Two fingers turn this part by 90 degrees to lock a tool rack in its frame. Datum: its axis on the board's top face, z up; sizes in mm.

- Board: 15 thick, hole Ø12. Around the hole a quarter recess, radius 10.5 and 8.5 deep, runs from +y to +x; its end flanks lie 1.5 outside those axes and must stop the turn.
- The board's front bevel starts 12 from the axis; stored tools stand 24 away.
- Below: a steel tongue 2.5 thick, top at z -15.5, nose to +x when open. It has a Ø4.5 hole and two keyways, 3.3 wide, reaching 5.65 out at ±60 degrees from the nose. A 4.2 x 19 tapping screw with a 1 thick washer clamps it.
- Springs pull the part down with 50 N.
- Loads: 1.2 Nm by hand; 150 N down on the tongue, 16.5 out.
- Its position shows open or locked.
- 2,000 a year, oily hands.

Grip, spindle, stop and drive in one piece call for moulding, and 2,000 a year carries a small two-plate tool. PA6-GF30 stands oil and takes a thread-forming screw.

The head is 22 across, so it covers the recess and stays 1 clear of the bevel. Two finger hollows leave a grip 5 wide at the waist, along x, which points the same way as the tongue.

The spindle starts at 11.7 and tapers by 0.5 degree. A lug 3 wide reaches 9.8 and meets the flanks at both ends of the turn. Two 3 x 3 dogs enter the keyways; if the tongue jams at 1.2 Nm, each takes 150 N, about 35 MPa at its root. They are 2.1 high, less than the tongue, so the screw clamps steel and not the dogs.

The 3.5 pilot also cores the spindle, and two hollows core the grip from below. Everything draws up or down from a parting under the head.

The model, in build123d:

```python
"""Knob. The head bears on z = 0; the spindle points down."""

from build123d import *

BOARD_T = 15
HEAD_D, HEAD_T, EDGE_R = 22, 3, 1
KNOB_H, GRIP_WAIST, GRIP_SIDE_R, GRIP_BLEND = 7, 5, 30, 1.5
HEAD_DRAFT, SPINDLE_DRAFT = 1.5, 0.5
CORE_X, CORE_D, CORE_H = 7.6, 3, 4.5  # hollows under the grip
BORE_D, SPINDLE_PLAY = 12, 0.3
DOG_W = 3
DOG_H = 2.1
DOG_CORNER = 0.5
DOG_R, DOG_ANGLE = 4, 60  # to each side of the tongue's nose, so that it fits one way only
LUG_W, LUG_REACH, LUG_H = 3, 9.8, 8
PILOT_D = 3.5  # at its mouth; the draft makes it 0.8 of the screw halfway along the thread
SCREW_HOLE_D, LEAD_IN_L = 4.5, 1.5  # through the tongue and into the spindle
TONGUE_GAP = 0.5  # under the board
SPINDLE_D = BORE_D - SPINDLE_PLAY
SPINDLE_L = BOARD_T + TONGUE_GAP

seat = Plane.XY.offset(-SPINDLE_L)
with BuildPart() as hollow:  # a finger's room, blended into the head
    with BuildSketch(Plane.XY.offset(KNOB_H)):
        Circle(GRIP_SIDE_R)
    extrude(amount=HEAD_T - KNOB_H, taper=HEAD_DRAFT)
    fillet(hollow.edges().sort_by(Axis.Z)[0], GRIP_BLEND)
with BuildPart() as knob:
    with BuildSketch():  # head
        Circle(HEAD_D / 2)
    extrude(amount=KNOB_H, taper=HEAD_DRAFT)
    with GridLocations(0, GRIP_WAIST + 2 * GRIP_SIDE_R, 1, 2):  # two finger hollows leave a waisted grip
        add(hollow.part, mode=Mode.SUBTRACT)
    rim = knob.faces().sort_by(SortBy.AREA).filter_by(GeomType.CONE)[-1].edges().filter_by_position(Axis.Z, HEAD_T, KNOB_H)
    fillet(rim + knob.faces().sort_by(Axis.Z)[-1].edges(), EDGE_R)
    with BuildSketch():  # spindle
        Circle(SPINDLE_D / 2)
    extrude(amount=-SPINDLE_L, taper=SPINDLE_DRAFT)
    with BuildSketch():  # stop lug
        with Locations((0, LUG_REACH / 2)):
            SlotOverall(LUG_REACH, LUG_W, rotation=90)
    extrude(amount=-LUG_H, taper=SPINDLE_DRAFT)
    with BuildSketch(seat):  # two dogs drive the tongue, which is clamped on the rest of the spindle's end
        with PolarLocations(DOG_R, 2, -DOG_ANGLE, 2 * DOG_ANGLE, endpoint=True):
            RectangleRounded(DOG_W, DOG_W, DOG_CORNER)
    extrude(amount=-DOG_H)
    with BuildSketch(seat):  # the screw's pilot also cores the spindle
        Circle(PILOT_D / 2)
    extrude(amount=SPINDLE_L + CORE_H, taper=SPINDLE_DRAFT, mode=Mode.SUBTRACT)
    with BuildSketch(seat):  # its lead-in keeps the thread's burr off the seat
        Circle(SCREW_HOLE_D / 2)
    extrude(amount=LEAD_IN_L, taper=HEAD_DRAFT, mode=Mode.SUBTRACT)
    with BuildSketch():  # hollows under the grip
        with GridLocations(2 * CORE_X, 0, 2, 1):
            Circle(CORE_D / 2)
    extrude(amount=CORE_H, taper=HEAD_DRAFT, mode=Mode.SUBTRACT)

result = knob.part
```
